Needed: the piece that hangs an underwater camera beneath a rail. Four a year.

Datum is the camera's axis, which runs horizontally and at right angles to the rail. The rear of the camera is a plastic cylinder, 76 mm across and 44 mm long, centred under the rail. It has two M4 threads in its top, 10 mm deep, 16 mm before and behind the rail's centre line. The rail is 20 x 20 mm, its underside 50 mm above the axis, with a slot for M5 nuts along its middle.

The camera weighs 0.7 kg in air, with its centre of mass about 50 mm ahead of the rail's centre line. It must keep its aim through seasons of use, in fresh water and in a van at 50 °C, and users must be able to take it off while the mount stays on the rail.

The gap between cylinder and rail is only 50 - 38 = 12 mm, so the part is a saddle: a block 62 x 22 x 44 mm with the 76 mm cylinder cut out of it. PA12 powder printing forms the hollow and all the holes in one go.

The two M4 holes lie 16 mm either side of the rail's centre. A 7 mm screw head there clears the rail by 2.5 mm, so the camera can be unscrewed from above with the block in place. The camera's overhang, 7 N x 50 mm, puts about 11 N on screws 32 mm apart; with half the weight added, the front one carries about 14 N.

Nylon creeps under a tight screw, above all when warm, and the aim would wander. The rail holes are therefore 10.2 mm wide, for metal spacers 10 mm long that take the M5 clamping force. Below them, 13 mm pockets sink the screw heads clear of the camera. Each head needs a washer 12.5 mm wide and 1 mm thick, which holds the block up: the 8.5 mm head alone would pass through the hole, and the block would drop off the rail. These screws go in first, since the camera then covers them.

The nylon between washer and rail is 10.3 mm thick, 0.3 mm more than the spacers are long. Were they equal, a print 0.2 mm thin would let the camera nod by about 0.7°; with the extra 0.3 mm, such a print is still pinched by 0.1 mm. The screws must be tightened until the washers stop hard on the spacers: only then do the heads clear the camera, by 0.35 mm.

The M4 screws have no spacers: they press on the nylon and hold in plastic threads, so they will slacken in the heat. They therefore go in on 9 mm washers, which press on twice as much nylon as the 7 mm heads would and still clear the rail by 1.5 mm. Even so, they must be retightened after the first hot spell and then every season.

The part in build123d (millimetres):

```python
"""Camera block. The camera's axis is the z axis, and y points up to the rail."""

from build123d import *

BAR = 20  # slotted profile 20 x 20, slot 6, for M5 hammer nuts
HALF = BAR / 2
GANTRY_Z = 930
FOOT_T = 10  # the length of the metal spacers
FOOT_PINCH = 0.3  # the nylon is this much thicker, so that a thin print is still clamped
SPACER_HOLE = 10.2
FOOT_SINK = 13
CAMERA_Z = 870
CAMERA_REAR_D = 76
CAMERA_REAR_L = 44
BLOCK_W, BLOCK_H, BLOCK_BOLT, BLOCK_SCREW = 62, 22, 22, 16
Y = Vector(0, 1, 0)
Z = Vector(0, 0, 1)
UP = (Align.CENTER, Align.CENTER, Align.MIN)
CLEAR = {2: 2.4, 3: 3.4, 4: 4.5, 5: 5.5}


def at(point, z=Z, x=None):
    return Plane(origin=point, z_dir=z, x_dir=x).location


BLOCK_TOP = GANTRY_Z - HALF - CAMERA_Z

with BuildPart() as block:
    with BuildSketch():
        with Locations((0, BLOCK_TOP)):
            Rectangle(BLOCK_W, BLOCK_H, align=(Align.CENTER, Align.MAX))
        Circle(CAMERA_REAR_D / 2, mode=Mode.SUBTRACT)
    extrude(amount=CAMERA_REAR_L / 2, both=True)
    with Locations(*[at((0, BLOCK_TOP, s * BLOCK_SCREW), Y) for s in (-1, 1)]):
        Hole(CLEAR[4] / 2)  # the M4 screws go in on 9 mm washers
    with Locations(*[at((s * BLOCK_BOLT, BLOCK_TOP - FOOT_T - FOOT_PINCH, 0), -Y) for s in (-1, 1)]):
        Hole(SPACER_HOLE / 2)
        Cylinder(FOOT_SINK / 2, BLOCK_TOP, align=UP, mode=Mode.SUBTRACT)

result = block.part
```
